A mains cord enters a tool's handle, and a pull on it must never reach the wires' terminals.

- The cord is round, 7 mm, with a soft sheath.
- The handle has two flat-topped bosses, 6.4 mm across and 16 mm apart, with pilot holes for 2.9 x 13 mm tapping screws.
- The cord runs midway between them, square to the line that joins them.
- Under the cord a fixed rib, 11.2 mm long and 2.2 mm wide at its top, ends 2.5 mm below the boss tops.
- Along the line of the bosses there is 26 mm of room.
- Hold the cord against 100 N without cutting its sheath.
- The tool is double insulated, so the part must not conduct.
- 30,000 a year.

A small bar across the cord, drawn down by the two screws, does this job. It is moulded in PA6-GF30, which insulates and stays stiff under the screw heads.

The bar is 23 x 7 mm and 6 mm thick, with 3.2 mm holes at 16 mm. Its underside has a saddle of the cord's own 7 mm diameter, 2.5 mm deep. With the bar seated on the bosses, saddle and rib are 2.5 + 2.5 = 5 mm apart, so a 7 mm cord is squeezed by 2 mm. The bosses set that squeeze, not the fitter's hand on the screwdriver.

The round saddle spreads the pressure over the sheath, while the narrow rib opposite bites and makes the cord bend slightly. Above the cord 3.5 mm of material remains. Whether the grip holds 100 N is to be tested.

CAD program (CadQuery, mm):

```python
"""Cord clamp."""

import cadquery as cq

CORD_D = 7
CLAMP_PITCH = 16
CLAMP_T = 6

cord_saddle = (
    cq.Workplane("XZ", origin=(0, 0, -1))
    .circle(CORD_D / 2)
    .extrude(5, both=True)
)

clamp = (
    cq.Workplane("XY")
    .placeSketch(cq.Sketch().rect(CLAMP_PITCH + 7, 7).vertices().fillet(3))
    .extrude(CLAMP_T, taper=2)
    .cut(cord_saddle)
    .faces(">Z")
    .workplane(origin=(0, 0, 0))
    .rarray(CLAMP_PITCH, 1, 2, 1)
    .hole(2 * 1.6)
)

result = clamp
```
